The elbow of a ceiling-hung handling arm holds one joint drive and the gears of three wrist drives. Datum: elbow axis along y; x points along the forearm, whose axis passes at y 0, z 225.

The elbow reducer bolts on at y 185: 260 mm spigot, 55 mm deep, 24 M10 on 294 mm, 9.8 kN m peak. Its motor faces it from y 40: 114.3 mm pilot, four M12 on 200 mm. On the forearm axis, a plate with the wrist motors closes the rear at x 140. Three 140 mm wheels turn between x 141 and 202, with 60 mm pinions 96 mm out in three corners; the corner toward the reducer stays free. The pinions' 44 mm end washers and their screws reach x 215. A 100 × 18 mm bearing ends at x 228, and a 48 mm shaft runs on through it into the forearm. The forearm joins at x 243: 120 mm spigot, 12 M12 on 247 mm.

A stop pad on the upper arm passes 207 mm from the elbow axis at y 188. Place a harness clamp and a connector box too. Gears run in grease. Weight here loads the shoulder at up to 1.05 m. 300 a year.

Each kilogram here costs the shoulder about 10 N m, so the housing is aluminium. It combines a round barrel, a gear room and a forearm flange at right angles. Sand-casting it in A356 with cores makes that one piece, and 300 a year carries the patterns. It is then milled from four sides.

The barrel holds the reducer's spigot at one end and a square pad for the motor at the other. The gear room is 212 mm wide inside, which leaves 8 mm beside the pinions, and five lugs round it take most of the plate's screws. Its fourth corner is cut off, where the barrel stands. The bearing seat is bored from the gear side down to a shoulder, so the bearing goes in before the wheels.

Two reamed 8 mm holes locate the motor plate, because they set the gears' centre distance. A cast lug meets the arm's stop pad. The sloping front carries the connector box, and a pad next to the forearm flange the harness clamp. Tapped ports let grease into both rooms.

The model, in build123d:

```python
"""Elbow housing."""

import math
from collections import namedtuple
from functools import cache
from build123d import *

ELBOW_OFFSET = 225
X, Y, Z = Vector(1, 0, 0), Vector(0, 1, 0), Vector(0, 0, 1)
FLIP = Rot(180, 0, 0)
STOCK = 3  # on cast faces that are machined
PITCH = {4: 0.7, 5: 0.8, 6: 1, 8: 1.25, 10: 1.5, 12: 1.75, 16: 2}
CLEARANCE = {4: 4.5, 5: 5.5, 6: 6.6, 8: 9, 10: 11, 12: 13.5, 16: 17.5, 20: 24}
SNUG = 0.01  # press of the wheel bearing's outer ring in its seat
SUBTRACT = Mode.SUBTRACT


def register(d):
    """The milled seat of a bought unit's spigot; its play grows with the size."""
    return d + round(0.05 + d / 3500, 2)


def at(point, out=Z, along=None):
    """A place on a face: its z points out of the face."""
    return Location(Plane(point, x_dir=along or (X if abs(Vector(out).Z) > 0.99 else Z), z_dir=out))


def polar(r, angle):
    return r * math.cos(math.radians(angle)), r * math.sin(math.radians(angle))


def ring(r, angles, z=0):
    return [Pos(*polar(r, a), z) for a in angles]


def evenly(count, start=0):
    return [start + 360 * k / count for k in range(count)]


def arcs(middles, count, step):
    return [m + step * (k - (count - 1) / 2) for m in middles for k in range(count)]


def within(frame, places, z=0):
    return [frame * Pos(0, 0, z) * p for p in places]


def outline(points, r=0):
    """A polygon with its corners rounded to r, or to a corner's own third figure."""
    face = Face(Wire.make_polygon([p[:2] for p in points]))
    for p in points:
        if radius := p[2] if len(p) > 2 else r:
            face = face.fillet_2d(radius, [face.vertices().sort_by_distance(p[:2])[0]])
    return face if face.normal_at().Z > 0 else -face


def oblong(x0, x1, y0, y1, r=0):
    return outline([(x0, y0), (x1, y0), (x1, y1), (x0, y1)], r)


def disc(d, x=0, y=0):
    return Face(Wire.make_circle(d / 2, Plane((x, y, 0))))


def side(y):
    """The plane at y on which (x, z) outlines are drawn; its normal points to -y."""
    return Location(Plane((0, y, 0), x_dir=X, z_dir=-Y))


def slab(face, z0, z1, places=(Pos(),), edge=0, draft=0, mode=Mode.ADD):
    """Extrudes an outline from z0 to z1 at each place, with its two rims rounded to edge."""
    with BuildPart(mode=Mode.PRIVATE) as piece:
        extrude(Pos(0, 0, z0) * face, z1 - z0, dir=Z, taper=draft)
        if edge:
            ends = piece.faces().filter_by(Plane.XY)
            fillet(ends.edges(), edge)
    add([p * piece.part for p in places], mode=mode)


def rod(d, z0, z1, places=(Pos(),), mode=Mode.ADD):
    add([p * Solid.make_cylinder(d / 2, z1 - z0, Plane.XY.offset(z0)) for p in places], mode=mode)


def turned(profile, places=(Pos(),), mode=Mode.ADD):
    """Revolves (radius, z) corners about z at each place."""
    solid = Solid.revolve(Plane.XZ * outline(profile), 360, Axis.Z)
    add([p * solid for p in places], mode=mode)


Flat = namedtuple("Flat", "name place w h high")  # a face milled down to the place
Round = namedtuple("Round", "name place d high")  # a round face milled down to the place
Pocket = namedtuple("Pocket", "name place face high")  # an outline milled down to the place
Bore = namedtuple("Bore", "name places d depth fit", defaults=[False])  # from the place down; a fit has a lead-in
Holes = namedtuple("Holes", "name places d depth kind", defaults=["drill"])  # drill, ream, or tap (depth of full thread)
LEAD_IN = 0.8


def drilled(holes):
    """Drill size and depth of full diameter."""
    if holes.kind == "tap":
        return round((holes.d - PITCH[holes.d]) * 10 + 0.01) / 10, holes.depth + 3 * PITCH[holes.d]
    return (holes.d - 0.3, holes.depth + 2) if holes.kind == "ream" else (holes.d, holes.depth)


def cutters(cut):
    """What a feature takes away, as solids."""
    if isinstance(cut, Flat):
        return [cut.place * Pos(-cut.w / 2, -cut.h / 2) * Solid.make_box(cut.w, cut.h, cut.high)]
    if isinstance(cut, Round):
        return [cut.place * Solid.make_cylinder(cut.d / 2, cut.high)]
    if isinstance(cut, Pocket):
        return [cut.place * Solid.extrude(cut.face, cut.high * Z)]
    r = cut.d / 2
    if isinstance(cut, Bore):
        mouth = [(r, -LEAD_IN), (r + LEAD_IN, 0)] if cut.fit else [(r, 0)]
        profile = [(0, -cut.depth), (r, -cut.depth), *mouth, (0, 0)]
    else:
        d, depth = drilled(cut)
        step = [(d / 2, -cut.depth), (r, -cut.depth)] if d < cut.d else []
        profile = [(0, -depth - d / 2 * math.tan(math.radians(20))), (d / 2, -depth), *step, (r, 1), (0, 1)]
    solid = Solid.revolve(Plane.XZ * outline(profile), 360, Axis.Z)
    return [p * solid for p in cut.places]


def machine(cuts):
    add([solid for cut in cuts for solid in cutters(cut)], mode=SUBTRACT)


def grease_ways(name, places, d, length):
    """A plug's thread, and its drilled way on into the grease room."""
    plug = Holes(f"{name} grease port", places, d, 1.6 * d, "tap")
    return [Holes(f"{name} grease way", places, drilled(plug)[0], length), plug]


Key = namedtuple("Key", "w h length seat")  # DIN 6885 A; seat: its depth in the shaft
BEARINGS = {"6003": (17, 35, 10), "6203": (17, 40, 12), "6806": (30, 42, 7), "6906": (30, 47, 9), "6909": (45, 68, 12), "6010": (50, 80, 16), "6013": (65, 100, 18)}
Motor = namedtuple("Motor", "square length pilot circle screw shaft shaft_length key flange cap socket")
MAIN_MOTOR = Motor(174, 225, 114.3, 200, 12, 35, 79, Key(10, 8, 50, 5), 20, 92, 36)


def motor_bolts(m):
    return ring(m.circle / 2, evenly(4, 45))


def motor_seat(name, m, place, depth):
    """Pilot bore and tapped holes under a motor."""
    face = place * FLIP
    return [Bore(f"{name} motor pilot", [face], register(m.pilot), depth, True), Holes(f"{name} motor screws", within(face, motor_bolts(m)), m.screw, 2 * m.screw, "tap")]


Reducer = namedtuple("Reducer", "flange thick body back nose nose_z head out centre race case_screw case_bolts out_screw out_bolts ratio out_seal")
J3_REDUCER = Reducer(330, 20, 260, 55, 260, 70, 250, 100, 60, 24, 10, ring(147, evenly(24, 7.5)), 12,
                     ring(108, arcs((45, 165, 285), 4, 13)) + ring(88, arcs((45, 165, 285), 3, 15)) + ring(100, arcs((105, 225, 345), 3, 18)), 205, 146)


def reducer_seat(name, r, place, depth=None):
    return [Bore(f"{name} reducer seat", [place], register(r.body), depth or r.back + 1, True),
            Holes(f"{name} reducer screws", within(place, r.case_bolts), r.case_screw, 2.25 * r.case_screw, "tap")]


Sheet = namedtuple("Sheet", "thick outline holes flanges windows taps", defaults=[(), (), ()])
Flange = namedtuple("Flange", "start end high holes", defaults=[()])  # along the outline, anticlockwise; holes: (along, height, diameter, tapped)


def flange_place(sheet, flange, along, height):
    """A place on a flange's outer face."""
    run = (Vector(flange.end) - Vector(flange.start)).normalized()
    out = run.cross(Z)
    return at(Vector(flange.start) + run * along + out * 2 * sheet.thick + Z * height, out)


def hole_list(places, d):
    return [(p.position.X, p.position.Y, d) for p in places]


Connector = namedtuple("Connector", "long wide high")
TOOL_CONNECTOR = Connector(66, 34, 52)


def connector_screws(c):
    return [Pos(a * (c.long / 2 + 7), 0) for a in (1, -1)]


def flange_screws(sheet):
    return [flange_place(sheet, f, along, height) for f in sheet.flanges for along, height, _, _ in f.holes]


def under(places, depth):
    return [p * Pos(0, 0, -depth) for p in places]


BRACKET = 4
ELBOW_CLAMP_SCREWS = [Pos(-59, -104), Pos(-59, -84)]
J3_SEAT_Y = 185
AXIS = at((0, 0, ELBOW_OFFSET), X)
J3_SEAT = at((0, J3_SEAT_Y, 0), Y)
J3_MOTOR = at((0, 40, 0), Y, -Z)
CASE_X = 140
ROOT_X = 243
WHEEL_TEETH, PINION_TEETH = 68, 28  # module 2
WRIST_CENTRES = WHEEL_TEETH + PINION_TEETH
MOTOR_SPOTS = {"J4": (-45, 180), "J5": (45, 90), "J6": (135, 90)}  # angle round the axis, and of the plugs
CASE_OUTLINE = [(-138, 138), (-138, -20), (-20, -138), (138, -138), (138, 138)]
CASE_LUGS = [Pos(*p) for p in ((-75, 152), (80, 152), (152, 70), (152, -70), (80, -152))]
CASE_REAR_SCREWS = [Pos(-95, -40), Pos(-40, -95)]
CASE_DOWELS = [Pos(0, 123), Pos(123, 0)]
LUG_X = 170
ROOT_BOLTS = ring(123.5, evenly(12))
ROOT_SPIGOT = 120
SLOPE = Location(Plane((169, 0, -62), x_dir=(*polar(1, 55)[:1], 0, polar(1, 55)[1]), z_dir=Y))  # the housing's sloping front
BOX_AT = SLOPE * Pos(0, 0, -137)
TOOL_PORTS = [Pos(u, 8) * Rot(0, 0, 90) for u in (44, 90)]
AIR_PORTS = [Pos(u, -16) for u in (-28, 4)]
CONNECTOR_BOX = Sheet(2, [(-48, -40, 0), (165, -40, 6), (165, 54, 6), (-48, 54, 0)], hole_list(AIR_PORTS, 14.5) + [h for p in TOOL_PORTS for h in hole_list(within(p, connector_screws(TOOL_CONNECTOR)), CLEARANCE[4])],
                      [Flange((110, 54), (-46, 54), 80, [(18, 65, CLEARANCE[6], False), (130, 65, CLEARANCE[6], False)]), Flange((-48, 52), (-48, -38), 80, [(40, 65, CLEARANCE[6], False)])],
                      [(p.position.X - 11, p.position.X + 11, -19, 35, 3) for p in TOOL_PORTS])
ELBOW_CLAMP_AT = at((315, 237, 205 + BRACKET), -Z, Y)
J3_PLUG = at((-89, 54, 0), -X)
CASE_PLUGS = [AXIS * at((0, 138, 190), Y), AXIS * at((138, -72, 190), X)]
ELBOW_CUTS = [
    *grease_ways("J3", [J3_PLUG], 10, 46),
    *grease_ways("gear case", CASE_PLUGS, 10, 35),
    Round("J3 reducer face", J3_SEAT, 336, STOCK + 1),
    *reducer_seat("J3", J3_REDUCER, J3_SEAT),
    Flat("J3 motor face", J3_MOTOR * FLIP, 186, 186, STOCK + 1),
    *motor_seat("J3", MAIN_MOTOR, J3_MOTOR, 6),
    Flat("gear case face", AXIS * Pos(16, 36, CASE_X) * FLIP, 310, 272, STOCK + 1),
    Flat("gear case face over the barrel", AXIS * Pos(50, -136, CASE_X) * FLIP, 240, 74, STOCK + 1),
    Bore("wheel bearing seat", [AXIS * Pos(0, 0, 206) * FLIP], BEARINGS["6013"][1] - SNUG, 22, True),
    Holes("plate screws", [AXIS * Pos(0, 0, CASE_X) * p * FLIP for p in CASE_LUGS], CLEARANCE[10], LUG_X - CASE_X + 1),
    Holes("rear plate screws", [AXIS * Pos(0, 0, CASE_X) * p * FLIP for p in CASE_REAR_SCREWS], 10, 28, "tap"),
    Holes("dowel holes", [AXIS * Pos(0, 0, CASE_X) * p * FLIP for p in CASE_DOWELS], 8, 12, "ream"),
    Round("forearm face", AXIS * Pos(0, 0, ROOT_X), 286, STOCK + 1),
    Bore("forearm register", [AXIS * Pos(0, 0, ROOT_X)], ROOT_SPIGOT, 5, True),
    Holes("forearm screws", within(AXIS, ROOT_BOLTS, ROOT_X), 12, 25, "tap"),
    Holes("box screws", within(BOX_AT, under(flange_screws(CONNECTOR_BOX), 2)), 6, 12, "tap"),
    Holes("clamp screws", within(ELBOW_CLAMP_AT * Pos(0, 0, BRACKET), [p * FLIP for p in ELBOW_CLAMP_SCREWS]), 8, 16, "tap"),
    Holes("accessory screws", [AXIS * at((141, y, x), X) for y in (-40, 40) for x in (165, 200)], 10, 14, "tap"),
]


def case_outline():
    with BuildSketch() as plan:
        add(outline(CASE_OUTLINE, 28))
        for lug in CASE_LUGS:
            inward = Vector(0, 1) if abs(lug.position.Y) > 150 else Vector(1, 0)
            add(lug * oblong(-15 - 9 * inward.X * (lug.position.X > 0), 15, -15 - 9 * inward.Y * (lug.position.Y > 0), 15 + 9 * inward.Y * (lug.position.Y < 0), 12))
    return plan.face()


@cache
def elbow_casting():
    top, foot, nose = (137, -108), (250, 54), (238, 112)
    with BuildPart() as elbow:
        turned([(0, J3_SEAT_Y + STOCK), (164, J3_SEAT_Y + STOCK), (164, 116, 12), (138, 92, 30), (100, 70), (0, 70)], [at((0, 0, 0), Y)])
        slab(oblong(-89, 89, -89, 89, 8), -STOCK, 50, [J3_MOTOR])
        slab(outline([(20, -108), (*top, 12), (*foot, 20), nose, (146, 112), (146, 80), (20, 80)]), 0, 118, [side(166)], edge=9)
        slab(outline([(102, -107, 6), (136, -107, 12), (249, 54.3, 20), (237, 111), (147, 111), (147, 78), (102, 56, 10)]), 0, 130, [side(75)], edge=6)
        slab(outline([(146, 40), (236, 60), (239, 205, 8), (146, 205, 8)]), 0, 66, [side(160)], edge=6)
        slab(outline([(190, 8, 8), (252, 16, 8), (246, 90, 20), (186, 78, 14)]), 0, 60, [side(190)], edge=7)  # meets the arm's stop
        slab(oblong(198, 241, 172, 205, 5), 0, 54, [side(194)])
        slab(outline([(-50, -36), (-32, -36), (-32, 36), (108, 36), (108, 56), (-50, 56, 3)]), -85, -40, [SLOPE])
        slab(oblong(-46, 104, -20, 50, 4), -55, -40, [SLOPE])
        for angle in (150, 185, 220):
            slab(disc(28), 78, 150, [at((0, 0, 0), Y) * Pos(*polar(146, angle))], edge=5)
        slab(outline(CASE_OUTLINE, 28), CASE_X + 2, 224, [AXIS], edge=1.5)
        slab(case_outline(), CASE_X - STOCK, LUG_X, [AXIS])
        turned([(0, 200), (136, 200), (140, 226, 6), (140, ROOT_X + STOCK), (0, ROOT_X + STOCK)], [AXIS])
        slab(oblong(152, 213, -56, 56, 8), -12, 0, [AXIS * at((141, 0, 0), X)])
        # rooms
        turned([(0, 200), (127, 200), (127, 132), (112, 132), (108, 100, 15), (58, 72, 12), (45, 72), (45, 56), (54, 56), (54, 20), (0, 20)], [at((0, 0, 0), Y)], SUBTRACT)
        slab(outline([(114, -94), (130, -94), (236, 57), (230, 72), (154, 66), (114, 46)], 5), 0, 128, [side(86)], edge=4, mode=SUBTRACT)
        slab(outline([(170, -4), (190, 10), (226, 62), (222, 94), (168, 94)], 10), 0, 70, [side(146)], edge=8, mode=SUBTRACT)
        rod(26, -20, 10, [SLOPE * at((u, 0, 65), Y) for u in (0, 124)], SUBTRACT)
        slab(outline([(-106, 106), (-106, 30), (-56, -56), (30, -106), (106, -106), (106, 106)], 34), CASE_X - 10, 206, [AXIS], mode=SUBTRACT)
        rod(50, 200, 219, [AXIS * Pos(*polar(WRIST_CENTRES, a)) for a, _ in MOTOR_SPOTS.values()], SUBTRACT)
        turned([(0, 200), (47.5, 200), (47.5, 225), (45, 225), (45, 233), (40, 233), (40, 241), (57, 241), (57, 260), (0, 260)], [AXIS], SUBTRACT)
    return elbow.part


casting = elbow_casting()
cuts = ELBOW_CUTS

with BuildPart() as piece:
    add(casting)
    machine(cuts)

result = piece.part
```
